- Rear half of a mower's folding drawbar.
- Datum: its level cross pivot at the mower.
- Pivot: a cross tube 35 mm outside and 71 mm long, welded in, between cheeks 72 mm apart.
- Hinge to the front half: 938 mm ahead, an upright sleeve 28 mm outside, between plates 52 mm apart. A 10 mm lock pin stands 62 mm behind it.
- The front half's end face is 45 mm ahead of the hinge and must swing past this part.
- A rest plate stands 40 to 50 mm ahead of the pivot, its top 51 mm below the pivot's axis. Stood up for storage, the drawbar must lean on it, past vertical.
- Load: 3,000 N in the direction of travel, at the hinge, with this part swung 50° sideways.
- Rain and mud. 800 a year.

Swung out by 50°, the pull has a sideways part of 3,000 × sin 50° = 2,300 N. Just ahead of the pivot hole this bends the tube with 2,115 Nm.

A 50 x 50 x 3 mm square tube has a section modulus of 7,800 mm³, so the stress is 272 MPa. In S355 that leaves a factor of 1.3. A 2 mm wall would reach about 386 MPa and yield.

The 50 mm height leaves 1 mm above and below between the hinge plates. The front end stops 30 mm past the hinge; its corners then sweep a 39 mm radius, inside the 45 mm available. Behind the pivot a 70 mm tail meets the rest plate when the drawbar stands up, about 13° past vertical.

The tube is sawn to 1,038 mm and drilled in a jig, which keeps the level and upright holes square to each other, then welded and powder coated. The pivot hole is 35.4 mm, because a hole of 35 mm, the cross tube's own outside size, would leave no clearance to slide that tube in. The gap of 0.2 mm all round is small enough for the weld to bridge.

The part in CadQuery (millimetres):

```python
"""Rear tube."""

import cadquery as cq

SHEET = 2
PLAY = 0.5  # beside a pivot or a swinging piece
WELD_PLAY = 0.4  # on the diameter, so that the cross tube slides in before it is welded
TUBE = 50
TUBE_WALL = 3
TUBE_R = 6
PIVOT_TUBE, PIVOT_SLEEVE = (35, 28.5, 71), (28, 20.5, 72)  # outside, bore, length; the bolt clamps the sleeve, the greased tube turns on it
DRAWBAR_Y = -829
DRAWBAR_TAIL = 70
FAN_Y = -1767
FAN_HOLES = 62
FAN_TAIL = 30
FAN_PIN_D = 10
FAN_SLEEVE = (*PIVOT_SLEEVE[:2], TUBE + SHEET)


def holes(d, spots, plane="XY"):
    """Cutters for holes square to a plane, through the whole tube."""
    return cq.Workplane(plane).pushPoints(spots).circle(d / 2).extrude(TUBE, both=True)


def rounded_bar(size, radius, length):
    """A square bar with rounded corners, from the tail's end behind the pivot towards the hinge, along -Y."""
    return (
        cq.Workplane("XZ", origin=(0, DRAWBAR_TAIL, 0))
        .rect(size, size)
        .extrude(length)
        .edges("|Y")
        .fillet(radius)
    )


REAR_TUBE_L = DRAWBAR_Y - FAN_Y
length = DRAWBAR_TAIL + REAR_TUBE_L + FAN_TAIL

tube = (
    rounded_bar(TUBE, TUBE_R, length)
    .cut(rounded_bar(TUBE - 2 * TUBE_WALL, TUBE_R - TUBE_WALL, length))
    .cut(holes(PIVOT_TUBE[0] + WELD_PLAY, [(0, 0)], "YZ"))
    .cut(holes(FAN_SLEEVE[0] + PLAY, [(0, -REAR_TUBE_L)]))
    .cut(holes(FAN_PIN_D + PLAY, [(0, FAN_HOLES - REAR_TUBE_L)]))
)

result = tube
```
